This is the fastest plastic gear of a small servo: it takes the drive from the motor's pinion and passes it to the next wheel. It turns freely on a fixed steel pin of 1.2 mm. Heights are from the seat under it.

Driver: brass, 8 teeth, module 0.3, shift +0.3, axis 6.45 mm away, from 0 to 1.5 mm. Driven wheel: 30 teeth, module 0.35, shift -0.3, axis 6.65 mm away on the same side, from 0.95 to 1.95 mm, and 11 mm across, so it covers much of this gear. The pressure angle is 25 degrees. Another gear turns on the same pin from 2.1 mm up.

The wanted ratios are about 4.4:1 in and 3.75:1 out. At stall the teeth take 1.8 N in and 6.9 N out; free speed is 2,290 rpm. It must run quietly, greased once. Quantity: 100,000 a year.

The centre distances fix the teeth: 35 of module 0.3 on the wheel, and 8 of module 0.35 on the pinion above it. Both are moulded in one piece, so nothing can slip between them.

Unfilled nylon suits the place. The forces are small, the speed is the highest of any plastic gear here, and a soft tooth on brass runs quietly. It also runs directly on the steel pin, so there is no bush.

The next wheel overlaps this one from 0.95 mm up. The wheel is therefore 0.75 mm thick and ends at 0.8 mm, which leaves 0.15 mm between them. The pinion goes on to 2.05 mm, so the driven wheel's whole 1 mm face stays in mesh. The bore is 1.23 mm, for 0.03 mm of play, and 0.45 mm of nylon is left between it and the pinion's roots.

The model, in CadQuery:

```python
"""First gear. Wheel below, pinion above

The solid's z = 0 is the wheel's underside, which runs on 0.05 mm of grease: add 0.05 for heights from the seat.
The Z_ levels below count from the base of the servo.
"""

import cadquery as cq
from math import acos, cos, pi, radians, sin, tan

LEAD_IN = 0.3


class Stage:
    def __init__(self, module, pinion, wheel, thicken, backlash):
        self.module, self.pinion, self.wheel = module, pinion, wheel
        self.thicken, self.backlash = thicken, backlash


STAGES = [Stage(0.3, 8, 35, 0, 0.04), Stage(0.35, 8, 30, 0.02, 0.04), Stage(0.35, 8, 30, 0.02, 0.04), Stage(0.5, 8, 26, 0, 0.03)]
PRESSURE_ANGLE, SHIFT, PINION_ADDENDUM, WHEEL_ADDENDUM = 25, 0.3, 0.95, 1.05  # the last three in modules
ROOT_ROUND = 0.4  # height in modules over which each gap ends in one full round, tangent to both flanks
Z_WHEEL_1, Z_PINION_1 = (20.55, 21.3), (21.3, 22.55)
RUNNING = 0.03  # across each gear pin, with the nylon conditioned; the moulds' core pins are lapped to suit
CENTRE_PIN_D = 1.2


def tip_radius(stage, wheel):
    s = STAGES[stage]
    return s.module * (s.wheel / 2 + WHEEL_ADDENDUM - SHIFT if wheel else s.pinion / 2 + PINION_ADDENDUM + SHIFT)


def teeth(stage, wheel, z, toward):
    """Involute outline of a stage's wheel or pinion. A pinion turns a tooth to its mate, which lies toward that angle; a wheel, a gap."""
    s = STAGES[stage]
    m, count = s.module, s.wheel if wheel else s.pinion
    shift, alpha = -SHIFT if wheel else SHIFT, radians(PRESSURE_ANGLE)
    base, root, tip = m * count / 2 * cos(alpha), m * (count / 2 - 1.25 + shift), tip_radius(stage, wheel)
    thickness = pi / 2 + 2 * shift * tan(alpha) + (-s.thicken - s.backlash if wheel else s.thicken) / m
    foot = root + ROOT_ROUND * m
    start = max(base, foot)
    middle = (start + tip) / 2

    def point(r, tooth, side):
        pressure = acos(min(base / r, 1))
        half = thickness / count + tan(alpha) - alpha - tan(pressure) + pressure
        angle = radians(toward) + 2 * pi * (tooth + 0.5 * wheel) / count + side * half
        return r * cos(angle), r * sin(angle)

    outline = cq.Workplane("XY", origin=(0, 0, z)).moveTo(*point(foot, 0, -1))
    for k in range(count):
        if foot < base:
            outline = outline.lineTo(*point(base, k, -1))
        outline = (
            outline.threePointArc(point(middle, k, -1), point(tip, k, -1))
            .threePointArc(point(tip, k, 0), point(tip, k, 1))
            .threePointArc(point(middle, k, 1), point(start, k, 1))
        )
        if foot < base:
            outline = outline.lineTo(*point(foot, k, 1))
        outline = outline.tangentArcPoint(point(foot, k + 1, -1), relative=False)
    return outline.close()


def socket(d, z0, z1, lead=LEAD_IN):
    """A straight hole from its mouth at z0 to z1, with a lead-in."""
    way = 1 if z1 > z0 else -1
    return (
        cq.Workplane("XZ")
        .polyline([(0, z0), (d / 2 + lead * 0.6, z0), (d / 2, z0 + way * lead), (d / 2, z1), (0, z1)])
        .close()
        .revolve(360, (0, 0, 0), (0, 1, 0))
    )


wheel, top = Z_WHEEL_1[1] - Z_WHEEL_1[0], Z_PINION_1[1] - Z_WHEEL_1[0]
result = (
    teeth(0, True, 0, 180)
    .extrude(wheel)
    .union(teeth(1, False, wheel, 180).extrude(top - wheel))
    .cut(socket(CENTRE_PIN_D + RUNNING, 0, top))
)
```
